In a robot's lift, a ball screw must raise and lower a spline shaft that stands parallel to it, 70 mm away, and this part joins the two. Take the shaft's axis and the foot of its bearing stack as zero. The stack is 28 mm across and 22 mm high; just below it a washer, 21 mm across and 1.5 mm thick, turns with the shaft. The ball nut's flange, 30 mm along the line of centres, 42 mm across and 6 mm thick, bears upward at height 45, and its 24 mm body rises above. Four M4 threads in it lie on a 33 mm circle, 55° to each side of the line of centres.

At the bottom of the stroke, the screw's bearing block stands under the nut, its near face 48.5 mm from the shaft, and screw heads lie 7.7 mm below zero under the shaft. The cover leaves 53 mm of width; at the top of the stroke its roof, which slopes up toward the screw, is 58 mm above zero at 29 mm from the shaft and 62 mm at 43 mm. A cap with four M3 screws on a 36 mm circle closes the stack. The shaft pushes with up to 220 N; 500 a year.

The push acts 70 mm off the screw, which makes 15.4 N m, so the two bores must be parallel and the body stiff. I mill it from aluminium 6061 bar and bore both seats in one set-up.

It is shaped like a step. A 23 mm high nose holds the bearings low, an 18 mm thick riser climbs beside the screw's bearing block, and an 11 mm deck lies on the nut. The riser's face is 47 mm from the shaft and passes the block with 1.5 mm to spare. A straight bar at the nut's height would carry the bearings 48 mm higher and lengthen the shaft.

At 44 mm wide it covers the nut's flange. Beside the bearing bore 16 mm of that width is left, 23 mm high, which 15.4 N m stresses to about 11 MPa. The bearing seat has a 3 mm floor, and the upper bearing stands 2 mm proud, to centre the cap.

The model, in CadQuery:

```python
"""Bridge. Here z = 0 is its underside, 3 mm below the foot of the bearing stack; x runs from the shaft to the screw."""

import math
import cadquery as cq


def ring_of(pcd, turns, centre=(0, 0)):
    return [(centre[0] + pcd / 2 * math.cos(math.radians(a)), centre[1] + pcd / 2 * math.sin(math.radians(a))) for a in turns]


def spaced(count, first=0):
    return [first + 360 * k / count for k in range(count)]


STROKE = 150
SCREW_GAP = 70  # ball screw behind the spline shaft
PLATE_LOW = 260
PLATE_H = 16
PLATE_TOP = PLATE_LOW + PLATE_H
PITCH = {2.5: 0.45, 3: 0.5, 4: 0.7, 5: 0.8, 8: 1.25}
CLEAR = {3: 3.4, 4: 4.5, 5: 5.5, 8: 9}
BRIDGE_BEARING = (15, 28, 7)  # bore, od, width
SCREW_BEARING = (10, 26, 8)
R_CAP_TAP = (3, 9, 11.5)  # d, deep, drilled
STAND_H = 102
STAND_TOP = PLATE_TOP + STAND_H
BLOCK_SEAT = 27
BLOCK_CAP_H = 4
SCREW_Z = STAND_TOP + BLOCK_SEAT + 2 * SCREW_BEARING[2]  # the screw's shoulder
DAMPER_H = 6
OVERTRAVEL = 1
BALL_NUT_D = 24
BALL_FLANGE = (42, 30, 6)
BALL_NUT_BOLTS = ring_of(33, (55, 125, 235, 305))
BALL_NUT_Z = SCREW_Z + BLOCK_CAP_H + DAMPER_H + OVERTRAVEL + STROKE + BALL_FLANGE[2]
BRIDGE_Z, BRIDGE_W, BRIDGE_SEAT, BRIDGE_REAR, BRIDGE_DECK, BRIDGE_PILOT = 540, 44, 3, 86, 11, 2  # the upper bearing stands proud and centres the cap
SPACER_H = 8
BRIDGE_PAIR_Z = BRIDGE_Z + BRIDGE_SEAT
BRIDGE_CAP_Z = BRIDGE_PAIR_Z + 2 * BRIDGE_BEARING[2] + SPACER_H
BRIDGE_NOSE = BRIDGE_CAP_Z - BRIDGE_PILOT - BRIDGE_Z
BRIDGE_UNDER = BALL_NUT_Z - BRIDGE_Z
BRIDGE_H = BRIDGE_UNDER + BRIDGE_DECK
BRIDGE_STEPS, BRIDGE_RISER = [(29, BRIDGE_NOSE), (43, BRIDGE_H - 4)], 47
BRIDGE_BOLTS = ring_of(36, spaced(4, 45))


def holes(body, spots, z, d, deep, way=-1):
    """Holes from a face at height z; way is -1 from above and 1 from below."""
    return body.cut(cq.Workplane("XY", origin=(0, 0, z)).pushPoints(spots).circle(d / 2).extrude(way * deep))


def tapped(body, spots, z, tap, way=-1):
    d, deep, drilled = tap
    body = holes(body, spots, z, d, deep, way)
    return holes(body, spots, z, d - PITCH[d], drilled, way)


def seat(body, spot, z, d, deep, way=-1, lead=0.5):
    """A bore with a lead-in at its mouth."""
    body = holes(body, [spot], z, d, deep, way)
    return body.cut(cq.Workplane(obj=cq.Solid.makeCone(d / 2 + lead, d / 2, lead, cq.Vector(*spot, z), cq.Vector(0, 0, way))))


def shifted(spots, x):
    return [(a + x, b) for a, b in spots]


bridge = (
    cq.Workplane("XY")
    .moveTo(0, -BRIDGE_W / 2)
    .lineTo(BRIDGE_REAR, -BRIDGE_W / 2)
    .lineTo(BRIDGE_REAR, BRIDGE_W / 2)
    .lineTo(0, BRIDGE_W / 2)
    .threePointArc((-BRIDGE_W / 2, 0), (0, -BRIDGE_W / 2))
    .close()
    .extrude(BRIDGE_H)
    .edges("|Z and >X")
    .fillet(6)
)
for x, z in BRIDGE_STEPS:
    bridge = bridge.cut(
        cq.Workplane("XY", origin=(x - BRIDGE_REAR, 0, z)).box(BRIDGE_REAR, BRIDGE_W + 2, BRIDGE_H, centered=(False, True, False))
    )
bridge = bridge.cut(
    cq.Workplane("XY", origin=(BRIDGE_RISER, 0, 0)).box(40, 120, BRIDGE_UNDER, centered=(False, True, False))
)
bridge = seat(bridge, (0, 0), BRIDGE_NOSE, BRIDGE_BEARING[1], BRIDGE_NOSE - BRIDGE_SEAT)
bridge = holes(bridge, [(0, 0)], 0, BRIDGE_BEARING[1] - 4, BRIDGE_SEAT, 1)
bridge = tapped(bridge, BRIDGE_BOLTS, BRIDGE_NOSE, R_CAP_TAP)
bridge = seat(bridge, (SCREW_GAP, 0), BRIDGE_UNDER, BALL_NUT_D, BRIDGE_DECK, 1)
bridge = holes(bridge, shifted(BALL_NUT_BOLTS, SCREW_GAP), BRIDGE_H, CLEAR[4], BRIDGE_DECK)

result = bridge
```
